Two posts a year hold a field robot's controller box up in front of its body, 94 mm apart. Heights are from the ground. The body's front wall takes two M4 bolts for each post, at 72 and 130 mm. At 190 mm an M4 screw passes through the post from a sensor bar ahead of it into a wooden board behind it. The controller box's back plate is fixed to the front of each post at 284 and 396 mm, and the box's top is at 421 mm. Nothing may hang lower than 25 mm. The worst load is the robot driving against something with the top of the box: 80 N rearward, at worst on one post. It stands in rain and mud.

The board at 190 mm is the last support, so the push bends the post over 230 mm: 80 x 0.23 = 18 N m. A 20 x 20 mm slotted profile has a section modulus of about 750 mm³, which gives 25 MPa. That is little for 6063-T6, and the profile is sold by the metre.

The slots settle the choice over plain tube. The controller box hangs on slot nuts, so its fixings need no holes and can be shifted in height.

Each post is sawn to 389 mm, from 31 to 420 mm, which ends just below the top of the box. Three 4.5 mm holes go through from front to back. At the two lower ones a 7.5 mm counterbore opens the front slot down to the core. The bolt heads then sit on the core instead of spreading the slot's lips, and stay inside the profile. Anodising protects the post from wet soil.

The model, in build123d:

```python
"""Upright, one of the two posts. Z = 0 is its lower end, 31 mm above the ground; the front is -Y."""

from build123d import *

CLEAR = {2: 2.2, 3: 3.4, 3.5: 4, 4: 4.5, 5: 5.5}  # clearance holes
PROFILE, SLOT_W, SLOT_LIP, SLOT_ROOM, SLOT_WEB, CORE, CORE_HOLE, PROFILE_R = 20, 6, 1.8, 11, 1.1, 8, 4.2, 1.5
UPRIGHT_Z = 31
UPRIGHT_TOP = 420
UPRIGHT_BOLT_ZS = (72, 130)
UPRIGHT_CBORE = 7.5
BAR_SCREW_Z = 190


def circles(plane, d, points):
    with BuildSketch(plane) as pattern:
        with Locations(*points):
            Circle(d / 2)
    return pattern.sketch


def profile_section():
    face, under = PROFILE / 2, PROFILE / 2 - SLOT_LIP
    half = [(SLOT_W / 2, face), (SLOT_W / 2, under), (SLOT_ROOM / 2, under), (SLOT_ROOM / 2, SLOT_ROOM / 2 + SLOT_WEB), (CORE / 2 - SLOT_WEB, CORE / 2)]
    with BuildSketch() as section:
        RectangleRounded(PROFILE, PROFILE, PROFILE_R)
        Circle(CORE_HOLE / 2, mode=Mode.SUBTRACT)
        with PolarLocations(0, 4):
            Polygon(*half[::-1], *[(-x, y) for x, y in half], align=None, mode=Mode.SUBTRACT)
    return section.sketch


bolts = [(0, z - UPRIGHT_Z) for z in UPRIGHT_BOLT_ZS]
with BuildPart() as upright:
    extrude(profile_section(), UPRIGHT_TOP - UPRIGHT_Z)
    extrude(circles(Plane.XZ, CLEAR[4], [*bolts, (0, BAR_SCREW_Z - UPRIGHT_Z)]), PROFILE, both=True, mode=Mode.SUBTRACT)
    extrude(circles(Plane.XZ.offset(CORE / 2), UPRIGHT_CBORE, bolts), PROFILE, mode=Mode.SUBTRACT)

result = upright.part
```
